This ring keeps a rubber tyre on a sewer crawler's wheel and is taken off to change it. Datum: the hub's outer face, z outward.

- Hub face: flat up to 57 mm diameter, four M3 threads on a 50 mm circle, 6 mm deep.
- A round nose of 39.9 mm stands 3 mm out of the middle.
- The tyre's lip, 2.2 mm thick, starts at 62 mm diameter and stands 0.4 mm above the hub face. It must be pressed level, which takes about 670 N.
- Outside 70.2 mm diameter the tyre's rubber rises to z = 2.7.
- Nothing may stand out past z = 3.2, where a pipe wall or a ledge may rub.
- Torque through the lip: up to 5.8 N m.
- Grit and sewage; undone with a hand tool. 600 a year.

The ring has to press on rubber that lies outside the hub's support, so it works as a short overhanging plate. The rubber pushes it outward and the hub can't hold it back, so the lever runs from the screws at 25 mm radius to the middle of the lip at 33 mm: 8 mm. The 670 N bend the ring's 15 x 3 mm section with 670 x 8 / 2π = 853 N mm, which is 38 MPa. The span from screw to screw and the screw holes bring that to roughly 100 MPa, about half of what makes stainless 303 yield. Over the lip the ring lifts by a few hundredths of a millimetre, against 0.4 mm of squeeze, so stiffness is ample and the lip is squeezed almost evenly between the screws.

3 mm also brings the ring level with the nose. Four countersunk M3 screws lie flush in it, so nothing catches on the wall. Outside I go to 70 mm, just inside the rubber, and the 40 mm bore centres the ring on the nose, with a 0.4 mm lead-in.

I turn it from stainless 303, because it may scrape along concrete, which would wear through a plated or anodised skin. The edges that touch rubber are chamfered.

The part in OpenSCAD (millimetres):

```openscad
// Wheel ring.

$fn = 180;

CLEAR = 3.2;  // M3
SUNK_HEAD = 6.72;  // ISO 10642: M3 head
LEAD = 0.4;  // lead-in chamfers
NOSE_D = 40;
RING_D = 70;
RING_T = 3;
RING_CIRCLE = 50;
eps = 0.01;

// Cutter for a countersunk hole, from the mouth at z = 0 down through depth.
module countersink(wide, clear, depth) {
    rotate_extrude()
        polygon([
            [0, eps],
            [wide / 2 + eps, eps],
            [clear / 2, -(wide - clear) / 2],
            [clear / 2, -depth - eps],
            [0, -depth - eps]
        ]);
}

module ring_screws() {
    for (a = [0, 90, 180, 270])
        rotate(a)
            translate([RING_CIRCLE / 2, 0, RING_T])
                children();
}

module ring() {
    r = RING_D / 2;
    inside = NOSE_D / 2;

    difference() {
        rotate_extrude()
            polygon([
                [inside + LEAD, 0],
                [r - LEAD, 0],
                [r, LEAD],
                [r, RING_T - 0.3],
                [r - 0.3, RING_T],
                [inside, RING_T],
                [inside, LEAD]
            ]);
        ring_screws()
            countersink(SUNK_HEAD, CLEAR, RING_T);
    }
}

ring();
```
